Please design the upper deck of a quadcopter's body, 60 a year. Datum: body centre, x right, y forward, mm. A matching lower deck lies 40 below, face to face; it and the side wall will follow your outline.

M3 screws enter standoffs at (±75, −44), (±75, 12), (±75, 68), (±82, −152.5), (±129, −104), (±138.5, 46), (±114, 270), (±44, 153), (0, 141). The wall's lugs, round all but the first three, are 12 across.

Four arm clamps, each with four M3 threads, 35 across by 38 along the arm: centres (±103.2, −133.1), arms 43° behind the cross axis; (±134.3, 217), 29° ahead. Each arm brings 69 N m upward.

Antenna posts at (±88, 234) and a bracket at (0, −145) have 9 mm spigots, and M3 threads at ±10 and ±9 in x. A sensor's 8 mm lens looks up at (−35, −120).

Keep x ±45 open ahead of y = 175 for a camera. People lift the aircraft by this edge. Outdoor use.

The arms decide the thickness. A clamp turns 69 N m into a pull in one deck and a push in the other: 69 / 0.04 = 1.7 kN, or 430 N a screw. In 2.5 mm sheet each M3 screw then bears with 430 / (3 x 2.5) = 57 MPa, which is easy for 7075-T6.

A flat plate full of round holes suits the laser. The outline runs round the standoffs and clamps: about 344 mm wide at the nose, 288 at the tail and 451 long. A notch back to y = 148 leaves the camera free, and two lobes beside it carry the front clamps and the antenna posts.

Screw holes are 3.4 mm, so that 39 screws find their threads. The spigots get 9.3 mm and the lens 8.2. Both faces have a 0.3 mm chamfer round the outline, for the hands that lift there. Anodising protects it outdoors.

The part in build123d (millimetres):

```python
"""Top plate."""

import functools
from build123d import *

CLEAR = {2: 2.4, 3: 3.4, 4: 4.5}  # clearance hole of each thread
ARM_Z = 437  # height of the arms' axes
REAR_ROTOR, FRONT_ROTOR = (414, -423), (506, 423)  # the front pair stands wider
REAR_HEADING, FRONT_HEADING = -43, 29
ARMS = [  # name, rotor, heading, hand (1 turns anticlockwise), angle of the propeller
    ("rear right", REAR_ROTOR, REAR_HEADING, -1, 39),
    ("front right", FRONT_ROTOR, FRONT_HEADING, 1, -58),
    ("front left", (-FRONT_ROTOR[0], FRONT_ROTOR[1]), 180 - FRONT_HEADING, -1, 54),
    ("rear left", (-REAR_ROTOR[0], REAR_ROTOR[1]), 180 - REAR_HEADING, 1, -44),
]
HANDS = [1, -1]
PLATE_T = 2.5
PLATE_EDGE = 0.3  # chamfer round both faces of each plate, where hands lift the aircraft
TAIL_Y, NOTCH_Y = -160, 148
OUTLINE = [(93, TAIL_Y, 8), (109.5, -175, 5), (145, -137, 5), (135, -120, 12), (154, 182, 20), (173, 206.5, 6),
           (146, 255.5, 20), (114, 279, 8), (82, 266, 12), (64, 226, 30), (52, 172, 20), (30, NOTCH_Y, 20)]  # right half: x, y, corner radius
INNER_STANDOFFS = [(75, -44), (75, 12), (75, 68)]  # right half
WALL_STANDOFFS = [(82, -152.5), (129, -104), (138.5, 46), (114, 270), (44, 153), (0, 141)]
CLAMP_AT, CLAMP_SPAN = 425, 38  # the middle of a clamp, and the distance of its two saddles
CLAMP_PITCH = 35
CLAMP_FOOT = 19
POST_AT, POST_SCREW = (88, 234), 10
MAST_Y, MAST_SCREW = -145, 9  # the puck's bracket
LEAD_SPIGOT = 9  # under posts and bracket: it locates them, and lines the plate's hole
RANGER_LENS = 8
RANGER_UP = (-35, -120)
UP = (0, 0, 1)
DOWN = (0, 0, -1)
ON_FLOOR = (Align.CENTER, Align.CENTER, Align.MIN)


def both_sides(points):
    """The right half's points, then their mirror images in reverse."""
    return [*points, *[(-x, *rest) for x, *rest in reversed(points) if x]]


def at_height(points, z):
    return [(x, y, z) for x, y in points]


def holes(diameter, depth, places, way=DOWN):
    with Locations(*[Plane(place, z_dir=way) for place in places]):
        Cylinder(diameter / 2, depth, align=ON_FLOOR, mode=Mode.SUBTRACT)


def rounded_outline(corners, inset=0, z=0):
    """A sketch through corners (x, y, radius), drawn in by inset."""
    with BuildSketch(Plane.XY.offset(z)) as sketch:
        Polygon(*[corner[:2] for corner in corners], align=None)
        for x, y, radius in corners:
            fillet(sketch.vertices().sort_by_distance((x, y, 0))[0], radius)
        if inset:
            offset(amount=-inset)
    return sketch.sketch


def plan(places):
    return [(place.position.X, place.position.Y) for place in places]


ARM_FRAMES = [Pos(*rotor, ARM_Z) * Rot(0, 0, heading) for _, rotor, heading, _, _ in ARMS]  # x outward, origin on the rotor's axis
STANDOFFS = both_sides(INNER_STANDOFFS) + both_sides(WALL_STANDOFFS)
CLAMP_HOLES, FOOT_HOLES = [[(x * pitch / 2, z * CLAMP_SPAN / 2) for z in (-1, 1) for x in (-1, 1)] for pitch in (CLAMP_PITCH, CLAMP_FOOT)]  # across, along
CLAMP_SCREWS, CLAMP_FEET = [plan(arm * Pos(along - CLAMP_AT, across) for arm in ARM_FRAMES for across, along in pattern) for pattern in (CLAMP_HOLES, FOOT_HOLES)]
POST_SCREWS = [(side * POST_AT[0] + x, POST_AT[1]) for side in HANDS for x in (-POST_SCREW, POST_SCREW)]
MAST_SCREWS = [(x, MAST_Y) for x in (-MAST_SCREW, MAST_SCREW)]
TOP_PLATE_HOLES = {
    CLEAR[3]: STANDOFFS + CLAMP_SCREWS + POST_SCREWS + MAST_SCREWS,
    LEAD_SPIGOT + 0.3: [*both_sides([POST_AT]), (0, MAST_Y)],
    RANGER_LENS + 0.2: [RANGER_UP]}


@functools.cache
def body_outline(inset=0):
    return rounded_outline(both_sides(OUTLINE), inset)


pattern = TOP_PLATE_HOLES

outline = body_outline()
with BuildPart() as plate:
    extrude(outline, PLATE_T, dir=UP)
    chamfer(plate.edges().filter_by(Plane.XY), PLATE_EDGE)
    for diameter, places in pattern.items():
        holes(diameter, PLATE_T, at_height(places, PLATE_T))

result = plate.part
```
